Two beams a year are needed to join the left and right halves of a seabed crawler's welded aluminium chassis. One design serves both places; the harder-worked one also takes the thrust of the vehicle's lift.

- The halves' inner faces are 994 mm apart and 50.8 mm high where the beam meets them.
- Two lift actuators stand on the beam, 335 mm either side of its middle. Their pins are 32 mm above its top. Each can push with 8 kN at stall, at 34° to the horizontal when the lift is down.
- Two upright plates, 250 mm either side of the middle, will be cut to fit round the beam and tie it to the chassis behind.
- The beam is submerged to 100 m and must not hold pressure or stored water.

The actuators push both down and back, so I want equal strength both ways: a 50.8 mm square tube, which also fits the chassis face. It is aluminium 6061-T6, sawn square to 994 mm and welded in.

Between a plate and the beam's end, the 8 kN acts 85 mm from one support and 162 mm from the other. That gives 446 N m. Because the push is slanted, a corner is worst: about 42 MPa with the 6.35 mm wall. Twist from the raised pins comes on top.

The heavy wall is there as a reserve. If both plates' welds let go, the corner would see about 120 MPa, roughly what metal beside a weld bears. A 3.2 mm wall would see about 200 MPa.

Two 6 mm holes in the bottom wall, 40 mm from the ends, let water in and out.

The part in FreeCAD (millimetres):

```python
"""Cross beam. X runs along it from one end, not from its middle; Y and Z start at the tube's centre line, Z up."""

import FreeCAD as App
import Part
from FreeCAD import Vector

SQUARE = 50.8
HEAVY = 6.35
DRAIN = 6  # every closed tube floods and drains
CHASSIS_HALF = 497

length = 2 * CHASSIS_HALF
bore = SQUARE - 2 * HEAVY

tube = Part.makeBox(length, SQUARE, SQUARE, Vector(0, -SQUARE / 2, -SQUARE / 2))
tube = tube.cut(Part.makeBox(length + 2 * SQUARE, bore, bore, Vector(-SQUARE, -bore / 2, -bore / 2)))

# drilled from the -Z face, through one wall
for x in (40, length - 40):
    mouth = Vector(x, 0, -SQUARE / 2)
    tube = tube.cut(Part.makeCylinder(DRAIN / 2, HEAVY + 1, mouth))

result = tube
Part.show(result)
```
